- Four of these hold a 120 mm square aluminium rail down on two cross members; 800 are needed a year.
- Datum: the cross member's top face and the rail's side face, which stand square to each other.
- Rail: a slot runs along its side, open from 11 to 19 mm above the cross member. Its lip is 4.5 mm deep.
- Cross member: T-slots for M8 nuts run square to the rail, 40 mm apart. The slots 80 mm apart are free for this part.
- Room: 25 mm out from the rail. There, beside one of the four clamps, begins a 5 mm sheet shelf that lies on the cross member. The washer of a levelling foot begins at 32 mm.
- Load: up to 1.8 kN of upward pull from the rail on one clamp, when someone pushes the robot sideways.
- The rail must be removable with hand tools.

The clamp is a lever. A nose reaches 4.2 mm into the rail's slot and bears on its lower edge. A 3 mm heel stands on the cross member at the far side, and the base between them is relieved by 0.6 mm, so the screws' pull has to go through nose and heel.

The screws sit 13 mm from the rail, which puts about a third of their force on the nose. Two M8 at 5 kN each give 3.3 kN, above the 1.8 kN asked. That bends the base most, at its screw holes, where it is 8.4 mm thick: 3,300 N × 15.1 mm gives about 49 MPa, which 6063-T6 carries easily.

The section is constant, so it is extruded, sawn to length and drilled with two 9 mm holes 80 mm apart. It reaches 22 mm out, 3 mm clear of the shelf and 10 mm clear of the foot's washer.

The model, in build123d:

```python
"""Rail clamp. x runs out from the rail's side face, y up from the cross member's top face, and z along the rail."""

from types import SimpleNamespace as Sizes
from build123d import *

CLEAR = {2: 2.4, 2.5: 2.9, 3: 3.4, 4: 4.5, 5: 5.5, 6: 6.6, 8: 9, 16: 17}
SLOT = Sizes(mouth=8, lip=4.5, wide=20, side=8, floor=11.6, deep=12.2, grid=40)  # profile slot 8
FRAME_TOP = 125
CLAMP = Sizes(long=104, wide=22, base=9, high=17, web=4.5, nose=4.2, screw=13, heel=3, relief=0.6)
RAIL_SLOT_Z = 140
DOWN = (Align.CENTER, Align.CENTER, Align.MAX)
BOTH = (1, -1)
HOLE_TABLE = []


def frame(origin, z, x=None):
    return Location(Plane(origin=origin, x_dir=x, z_dir=z))


def outline(points, plane=Plane.XY):
    """A polygon from (x, y) points; a third number rounds that corner."""
    turn = sum(a[0] * b[1] - a[1] * b[0] for a, b in zip(points, points[1:] + points[:1]))
    with BuildSketch(plane, mode=Mode.PRIVATE) as sketch:
        Polygon(*[p[:2] for p in points[::1 if turn > 0 else -1]], align=None)
        for p in points:
            if len(p) > 2:
                fillet(sketch.vertices().sort_by_distance((*p[:2], 0))[0], p[2])
    return sketch.sketch


def list_holes(places, d, deep, tapped=False, blind=False, pitch=None, head=0):
    HOLE_TABLE.extend(Sizes(at=at, d=d, deep=deep, tapped=tapped, blind=blind, pitch=pitch, head=head) for at in places)


def recessed(places, d, deep):
    with Locations(*places):
        Cylinder(d / 2, deep, align=DOWN, mode=Mode.SUBTRACT)


def drilled(places, d, deep):
    list_holes(places, d, deep)
    recessed(places, d, deep)


def clamp_section():
    """It stands on its heel and its nose, so its screws pull the nose down on the edge of the rail's slot."""
    lip, heel = RAIL_SLOT_Z - SLOT.mouth / 2 - FRAME_TOP, CLAMP.wide - CLAMP.heel
    return outline([(0, CLAMP.relief), (heel - CLAMP.relief, CLAMP.relief), (heel, 0), (CLAMP.wide, 0), (CLAMP.wide, CLAMP.base, 1), (CLAMP.web, CLAMP.base, 1), (CLAMP.web, CLAMP.high, 2),
                    (-CLAMP.nose, CLAMP.high, 1), (-CLAMP.nose, lip, 0.5), (0, lip)])


with BuildPart() as clamp:
    extrude(clamp_section(), amount=CLAMP.long / 2, both=True)
    drilled([frame((CLAMP.screw, CLAMP.base, i * SLOT.grid), (0, 1, 0)) for i in BOTH], CLEAR[8], CLAMP.base)

result = clamp.part
```
